Users of a laboratory water tank open its tap with one finger. This part turns the finger's push into the lift of a spring-loaded valve stem.

The datum is the point where the stem's axis meets the bonnet's flat top.

- The bonnet's top is polypropylene, flat for 10 mm around the datum, and may serve as a support.
- The stem is 4.4 mm thick and ends 7.5 mm up. Its 2.2 mm cross hole is 4.5 mm up, for a pin 2 mm thick and 8 mm long, knurled to 2.25 mm at one end.
- A spring holds the stem down with about 13 N. A swing of about 30° must lift it 4 mm, where it meets a stop.
- The finger presses down 30 mm from the stem, on the tank's side, with at most 10 N. A leaning hand may press there with 50 N.
- Released, the lever must never hold the stem up.
- The tank's front is 54 mm from the stem.
- It is wiped with 70% ethanol.
- 3,000 a year.

The lever rocks on a rounded heel on the bonnet, 9 mm from the stem on the finger's side. The finger then needs 13 x 9 / (30 - 9) = 5.6 N plus friction, and 30° of swing lifts the stem 4.1 mm. Injection-moulded acetal keeps the rubbing at the heel low.

The opposite toe stands about 1.3 mm clear of the bonnet. If both ends touched at rest, a small error in size could hold the valve open.

The stem enters a pocket 5 mm wide. The pin is pressed into 1.92 mm holes in the cheeks and turns in the stem.

The paddle rises at 14° and widens to 21 mm, with a shallow dish for the finger. A tapering rib under it is about 4.5 mm deep at the block. There 50 N acts at 19 mm on a section modulus of about 29 mm³: 950 / 29 = 33 MPa. Without the rib about 10 mm³ would remain and the stress would be 95 MPa, above acetal's yield of about 65 MPa.

CAD program (build123d, mm):

```python
"""Tap lever."""

from math import radians, tan
from build123d import *

LEVER_L, LEVER_W, LEVER_H, PADDLE_L, PADDLE_W, PADDLE_T, PADDLE_RISE = 21, 8.8, 9, 46.5, 21, 2.2, 14
ROD_D = 4.4
PIN_D = 2
PIN_H = 4.5
HEEL_R = 1.5
TOE_GAP = 1.4


def rise(run, angle):
    return run * tan(radians(angle))


def outline(*points):
    """A polygon; a third number rounds that corner."""
    with BuildSketch() as sketch:
        Polygon(*[p[:2] for p in points], align=None)
        for u, v, radius in (p for p in points if len(p) == 3 and p[2] > 0):
            fillet(sketch.vertices().sort_by_distance((u, v, 0))[0], radius)
    return sketch.sketch


PADDLE = Pos(0, -LEVER_L / 2, LEVER_H) * Rot(PADDLE_RISE, 0, 0)


def lever_pocket():
    with BuildPart() as pocket:
        with BuildSketch():
            Rectangle(ROD_D + 0.6, LEVER_L - 5)
        extrude(amount=2 * LEVER_H, taper=0.75)
        split(bisect_by=Plane(Pos(0, 0, LEVER_H + 0.4) * Rot(PADDLE_RISE, 0, 0)), keep=Keep.BOTTOM)
    return pocket.part


half = LEVER_L / 2
with BuildPart() as lever:
    with BuildSketch(Plane.YZ):  # it rests on its heel; the toe stands clear, so the spring can always shut the valve
        add(outline((-half, TOE_GAP, HEEL_R), (half, -HEEL_R * TOE_GAP / LEVER_L, HEEL_R),
                    (half + 0.2, LEVER_H + rise(LEVER_L, PADDLE_RISE) - 1), (-half - 0.12, LEVER_H - 1, 0.8)))
    extrude(amount=LEVER_W, both=True)
    with BuildSketch(Plane((0, 0, 2 * LEVER_H), x_dir=(1, 0, 0), z_dir=(0, 0, -1))):
        Rectangle(LEVER_W, 2 * LEVER_L)
    extrude(amount=2 * LEVER_H + 1, taper=1, mode=Mode.INTERSECT)
    for up, draft in ((0, 0), (3, 0.2)):
        with BuildSketch(Plane(Pos(0, 0, up) * PADDLE).offset(-PADDLE_T)):
            edge = [(3 - draft, 1.5 + draft, 1), (PADDLE_W / 2 - draft, PADDLE_L - draft, 2)]
            add(outline(*edge, *[(-x, y, r) for x, y, r in reversed(edge)]))
    loft()
    for depth, width, reach in ((PADDLE_T - 0.2, 3.2, PADDLE_L - 3), (PADDLE_T + 4.5, 2.8, LEVER_L)):  # a rib under the paddle
        with BuildSketch(Plane(PADDLE).offset(-depth)):
            with Locations((0, reach)):
                Rectangle(width, reach - LEVER_L + 3, align=(Align.CENTER, Align.MAX))
    loft()
    with BuildSketch(Plane(PADDLE)):  # the dished thumb rest
        add(outline((-2.4, 8, 1), (2.4, 8, 1), (PADDLE_W / 2 - 2, PADDLE_L - 1.2, 1), (2 - PADDLE_W / 2, PADDLE_L - 1.2, 1)))
    extrude(amount=1, dir=(0, 0, 1), mode=Mode.SUBTRACT)
    add(lever_pocket(), mode=Mode.SUBTRACT)
    with Locations((0, 0, PIN_H)):
        Cylinder(PIN_D / 2 - 0.04, LEVER_W, rotation=(0, 90, 0), mode=Mode.SUBTRACT)

result = lever.part
```
